Topside skin, port, for a welded 5.4 m workboat; 25 a year. Positions are X aft from the bow, Y outboard, Z above the keel line, in mm.

- It closes the hull between a knuckle and the gunwale.
- Lower edge, on the lower side plate: a fair line with corners at 620/405/642, 1320/778/546, 2250/905/462 and 3800/893/432.
- Upper edge, under the gunwale: corners at 710/658/882, 1920/943/841, 3400/926/727, 3760/913/686 and 4210/890/476, level from there aft.
- Aft end: on a sloping plate from X 4730 at Z 240 to X 4782 at Z 476.
- Fore end: on the side of the stem bar, which is 8 thick and stands on the centreline, from about X 235 at Z 725 to X 86 at Z 880.
- The deck meets its inside at Z 576 to 580, from about X 1040 aft until the gunwale drops past it.
- Load: heeled with the gunwale awash, 5 kPa.
- Salt spray, and knocks at the quay.

Between deck and gunwale the skin spans up to about 330 mm with no frame behind it. In 3 mm plate, 5 kPa makes 0.5 x 0.005 x 330² / 3² = 30 MPa at the welded edges. Welding softens 5052-H32 there to its annealed yield of about 65 MPa, so this is still under half, and leaves the rest for knocks.

Seen from above, the two edges diverge towards the bow, which tempts one into a doubly curved plate. Instead I generate the face from the knuckle line with parallel straight lines, each running 0.88 forward and 0.1 outboard for every 1 of height. The bow flares, yet the blank is laser-cut flat and only rolled.

The top edge is cut to the gunwale's underside with a 0.15 root gap for the weld. Aft, where the gunwale drops to Z 476, the plate narrows to a strip and ends on the slope of the plate behind it.

CAD program (FreeCAD, mm):

```python
"""Port upper side."""

import math
import FreeCAD as App
import Part
from FreeCAD import Vector

SEAM = 0.15
TIGHT = 0.03
UP = Vector(0, 0, 1)
TO_STARBOARD = Vector(0, 1, 0)


def steps(first, last, count):
    return [first + (last - first) * k / count for k in range(count + 1)]


KNUCKLE = [(0, -240, 775), (620, 405, 642), (950, 620, 590), (1320, 778, 546), (1740, 870, 504), (2250, 905, 462), (3000, 912, 438), (3800, 893, 432),
           (5200, 850, 424)]  # X, half breadth and Z of each corner
UPPER_RULING = Vector(-0.88, 0.1, 1)
SHEER = [(5170, 861, 476), (4210, 890, 476), (3760, 913, 686), (3400, 926, 727), (2680, 946, 786), (1920, 943, 841), (1430, 906, 865), (1040, 814, 879),
         (710, 658, 882), (420, 433, 882), (130, 52, 880)]
SHEER_HOLLOW = 450  # radius where the gunwale levels out into the platform
HEEL, STEP, SPONSON_FOOT, SPONSON_HEAD = (4170, 0), (4225, 125), (4730, 240), (4782, 476)
KEEL_T = 8
SIDE_T = 3
RAIL_D = 20


def unit(vector):
    return vector * (1 / vector.Length)


def rounded_path(points, radii=None, flat=8):
    """Straights and arcs through corner points, as (start, heading, length, axis, radius). Without a radius a corner is rounded as far as its neighbours allow."""
    points = [Vector(p) for p in points]
    runs, here = [], points[0]
    for k, (a, b, c) in enumerate(zip(points, points[1:], points[2:])):
        into, out = unit(b - a), unit(c - b)
        angle, given = into.getAngle(out), radii[k] if radii else None
        reach = given * math.tan(angle / 2) if given else (min((b - a).Length, (c - b).Length) - flat) / 2
        radius, start = reach / math.tan(angle / 2), b - into * reach
        runs += [(here, into, (start - here).Length, None, 0), (start, into, radius * angle, unit(into.cross(out)), radius)]
        here = b + out * reach
    return runs + [(here, unit(points[-1] - here), (points[-1] - here).Length, None, 0)]


def turned(vector, axis, angle):
    return vector * math.cos(angle) + axis.cross(vector) * math.sin(angle) + axis * (axis.dot(vector) * (1 - math.cos(angle)))


def station(runs, distance, across):
    """Point, heading and the untwisted cross direction at a distance along a path."""
    for k, (start, heading, length, axis, radius) in enumerate(runs):
        if distance <= length or k == len(runs) - 1:
            if not radius:
                return start + heading * distance, heading, across
            arm, angle = heading.cross(axis) * radius, distance / radius
            return start - arm + turned(arm, axis, angle), turned(heading, axis, angle), turned(across, axis, angle)
        distance, across = distance - length, turned(across, axis, length / radius) if radius else across


def path_length(runs):
    return sum(run[2] for run in runs)


def root(function, low, high):
    """Where a function passes zero between two values."""
    rising = function(high) > function(low)
    for _ in range(24):
        middle = (low + high) / 2
        low, high = (low, middle) if (function(middle) > 0) == rising else (middle, high)
    return middle


class Rolled:
    """One face of a plate that is rolled or folded about parallel lines, the rulings."""

    def __init__(self, points, ruling, radii=None, flat=8):
        self.ruling = unit(ruling)
        self.runs = rounded_path([Vector(p) - self.ruling * self.ruling.dot(Vector(p)) for p in points], radii, flat)
        self.origin, self.x_dir = self.runs[0][0], self.runs[0][1]
        self.y_dir = self.x_dir.cross(self.ruling)
        self.table = [(*self.local(start), heading.dot(self.x_dir), heading.dot(self.y_dir),
                       -radius * round(axis.dot(self.ruling)) if radius else 0)
                      for start, heading, length, axis, radius in self.runs]

    def local(self, point):
        offset = point - self.origin
        return offset.dot(self.x_dir), offset.dot(self.y_dir)

    def height(self, point):
        """Height of a point above the face."""
        a, b = self.local(point)
        places = [((a - a0) * cos + (b - b0) * sin, (b - b0) * cos - (a - a0) * sin, radius) for a0, b0, cos, sin, radius in self.table]
        k = max((k for k in range(1, len(places)) if places[k][0] >= 0 and places[k - 1][0] >= 0), default=0)
        u, w, radius = places[k]
        return radius - math.copysign(math.hypot(u, radius - w), radius) if radius else w

    def z_at(self, x, y=0, height=0):
        return root(lambda z: self.height(Vector(x, y, z)) - height, -100, 1300)

    def plate(self, thickness, *limits):
        """The plate on this face, within the limiting solids, with square-cut edges. A negative thickness lies under the face."""
        edges = []
        for start, heading, length, axis, radius in self.runs:
            if radius:
                circle = Part.Circle(start - heading.cross(axis) * radius, axis, radius)
                angle = circle.parameter(start)
                edges.append(Part.ArcOfCircle(circle, angle, angle + length / radius).toShape())
            else:
                edges.append(Part.LineSegment(start, start + heading * length).toShape())
        sheet = Part.Wire(edges).translated(self.ruling * -6000).extrude(self.ruling * 12000)
        for limit in limits:
            sheet = sheet.common(limit)
        shell = Part.Shell(sheet.Faces)
        face = shell.Faces[0]
        u0, u1, v0, v1 = face.ParameterRange
        u, v = (u0 + u1) / 2, (v0 + v1) / 2
        way = math.copysign(1, self.height(face.valueAt(u, v) + face.normalAt(u, v)))
        return shell.makeOffsetShape(thickness * way, 1e-5, fill=True)


def side_view(outline):
    """A limiting solid. The outline is a list of X, Z corners, in which a list stands for a fair curve."""
    near = KEEL_T / 2 + TIGHT
    groups = [[Vector(x, near, z) for x, z in (item if isinstance(item, list) else [item])] for item in outline]
    edges = []
    for a, b in zip(groups, groups[1:] + groups[:1]):
        if len(a) > 1:
            curve = Part.BSplineCurve()
            curve.interpolate(a)
            edges.append(curve.toShape())
        if (a[-1] - b[0]).Length > 1e-6:
            edges.append(Part.LineSegment(a[-1], b[0]).toShape())
    return Part.Face(Part.Wire(edges)).extrude(Vector(0, 1200 - near, 0))


UPPER_FACE = Rolled(KNUCKLE, UPPER_RULING)
KNUCKLE_FACE = Rolled([(x, 0, z) for x, _, z in KNUCKLE], TO_STARBOARD)
SHEER_RUNS = rounded_path(SHEER, [SHEER_HOLLOW] + [None] * (len(SHEER) - 3), 1.6 * RAIL_D)
SHEER_ACROSS = unit(UP.cross(SHEER_RUNS[0][1]))
SHEER_LENGTH = path_length(SHEER_RUNS)


def on_sheer(distance, inboard=0, up=0):
    """A point of the starboard gunwale's section, at a distance from the stern."""
    point, heading, across = station(SHEER_RUNS, distance, SHEER_ACROSS)
    return point + across * inboard + heading.cross(across) * up


def line_of(face, height):
    return [(x, face.z_at(x, 0, height)) for x in steps(40, 4840, 80)]


def stern_limit():
    return side_view([(0, -20), (HEEL[0] - 9, -20), STEP, SPONSON_FOOT, SPONSON_HEAD, (SPONSON_HEAD[0], 1000), (0, 1000)])


top = [on_sheer(s, root(lambda a: UPPER_FACE.height(on_sheer(s, a, -SEAM)), -60, 60), -SEAM) for s in steps(330, SHEER_LENGTH + 110, 130)]
plate = UPPER_FACE.plate(-SIDE_T, side_view([line_of(KNUCKLE_FACE, 0), [(p.x, p.z) for p in top]]), stern_limit())

result = plate.mirror(Vector(0, 0, 0), TO_STARBOARD)
Part.show(result)
```
